The undriven pulley of a track is made of two halves that need a piece between them, to hold them on one axis and at the right distance.

- Each half has a 45.94 mm spigot, 2 mm long, in the middle of a flat hub face 66 mm across.
- The two hub faces must stand 5 mm apart; the bearings inside the halves depend on it.
- Four M5 screws run from half to half on a 56 mm circle, 90° apart.
- The belt's teeth pass 55 mm from the axis.

No chain runs here, and the belt turns both halves alike, so the piece passes on very little torque. It does take the clamping of the screws. The track is open to water. Twelve a year are needed.

This is a spacer that also centres, so its thickness and bore matter and its strength does not. It is cut by laser from 5 mm 6061-T6 sheet, which gives the distance between the hub faces directly.

A laser edge is too rough to locate two spigots on one axis, so the 46 mm bore is finished on the mill. The two spigots fill 4 of its 5 mm and cannot meet. The four 5.5 mm screw holes are drilled in the same setting.

The outside is 70 mm across. That covers the 66 mm hub faces completely, leaves 4 mm of metal outside the screw holes, and stays 20 mm clear of the belt's teeth. The rim has no work to do and stays as cut.

CAD program (FreeCAD, mm):

```python
"""Idler disc."""

import FreeCAD as App
import Part
from FreeCAD import Vector

CLEAR = {3: 3.4, 4: 4.5, 5: 5.5, 6: 6.6, 8: 9, 10: 11}
PULLEY_HUB_D = 66
PULLEY_SPIGOT_D = 46
PULLEY_PCD = 56
SPROCKET_T = 5


def middle_disc(outline):
    disc = outline.extrude(Vector(0, 0, SPROCKET_T))
    holes = [Part.makeCylinder(PULLEY_SPIGOT_D / 2, SPROCKET_T + 2, Vector(0, 0, -1))]
    for i in range(4):
        hole = Part.makeCylinder(CLEAR[5] / 2, SPROCKET_T + 2, Vector(PULLEY_PCD / 2, 0, -1))
        holes.append(hole.rotated(Vector(0, 0, 0), Vector(0, 0, 1), i * 90))
    return disc.cut(holes)


outline = Part.Face(Part.Wire(Part.makeCircle(PULLEY_HUB_D / 2 + 2)))

result = middle_disc(outline)
Part.show(result)
```
